- Wanted: the disc-shaped joint between a manipulator's elbow shaft, its forearm and its brake disc. One per machine, 200 a year.
- Datum: the elbow's axis; angles from the stop pin, anticlockwise seen from above.
- Above: the shaft's flange, 116 mm across, with a 25 mm pilot and eight M10 threads on a 96 mm circle, the first at 22.5°. A 10 mm dowel sits at 48 mm radius, 135°.
- Also above: a brake disc, 8 mm thick with a 117 mm bore, held by four M8 screws on a 156 mm circle at 45°, 135° and so on.
- A 20 mm stop pin is pressed in from above at 78 mm radius.
- Below: the forearm's flat flange, with eight M12 screws from below on a 156 mm circle, the first at 22.5°. It must lie flat. The shaft's pilot and the dowel pass through the hub and reach 6 mm and 12 mm into this flange, to locate it.
- Load: 1.8 kN·m of tilt, 450 N·m of braking.

Three joints share one plate, so the work is in keeping their screws apart. The inner circle holds the hub to the shaft. The outer circle takes forearm, disc and stop pin in turn, 22.5° or 30 mm apart.

The M10 heads must vanish, because the forearm's flange lies over them. They sit in counterbores 11 mm deep, one more than the heads' height, with 9 mm of plate left under each. That makes the hub 20 mm thick, which also gives the M12 screws a good length of thread.

The tilt puts 5.8 kN on the worst M12 screw. Where it pulls the plate down, only the M10 screws hold it, 30 mm further in, and their counterbores leave 20 mm of full-thickness plate for each screw. This bends the plate to about 130 MPa, well under the 345 MPa at which S355 yields. I choose S355 for its threads and for the pressed pin.

The blank is laser-cut, 190 mm across. Then the 25 mm pilot is bored, and the holes are drilled, tapped and reamed. The dowel hole is 9.98 mm, so the dowel stays in the hub.

The part in CadQuery (millimetres):

```python
"""Elbow hub."""

import cadquery as cq

CLEAR = {5: 5.5, 6: 6.6, 8: 9, 10: 11, 12: 13.5, 16: 18}  # clearance holes: ISO 273 medium, but M16 half a millimetre wider
COUNTERBORE = {6: 11, 8: 14, 10: 17.5}
DOWEL_FIT = 0.02
LEAD_IN = 0.5
DOWEL = 10
DOWEL_TIGHT = DOWEL - DOWEL_FIT
PLATE = 20  # the hub's thickness
STOP_PIN = 20
ELBOW_PILOT = 25
ELBOW_SCREW_R = 48
ELBOW_HUB_D = 190
ELBOW_STOP_R = 78

ELBOW_HUB_FLOOR = 9  # under its screws' heads

hub = (
    cq.Workplane("XY")
    .circle(ELBOW_HUB_D / 2)
    .circle(ELBOW_PILOT / 2)
    .extrude(PLATE)
    .faces(">Z")
    .edges(cq.selectors.RadiusNthSelector(0))
    .chamfer(LEAD_IN)
)

# forearm bolts, disc screws, stop pin and forearm dowel
hub = hub.faces(">Z").workplane(origin=(0, 0, 0)).polarArray(78, 22.5, 360, 8).hole(12)
hub = hub.faces(">Z").workplane(origin=(0, 0, 0)).polarArray(ELBOW_STOP_R, 45, 360, 4).hole(8)
hub = hub.faces(">Z").workplane(origin=(0, 0, 0)).pushPoints([(ELBOW_STOP_R, 0)]).hole(STOP_PIN)
hub = hub.faces(">Z").workplane(origin=(0, 0, 0)).polarArray(ELBOW_SCREW_R, 135, 360, 1).hole(DOWEL_TIGHT)

# hub screws, their heads sunk in the underside
result = (
    hub.faces("<Z")
    .workplane(origin=(0, 0, 0))
    .polarArray(ELBOW_SCREW_R, 22.5, 360, 8)
    .cboreHole(CLEAR[10], COUNTERBORE[10], PLATE - ELBOW_HUB_FLOOR)
)
```
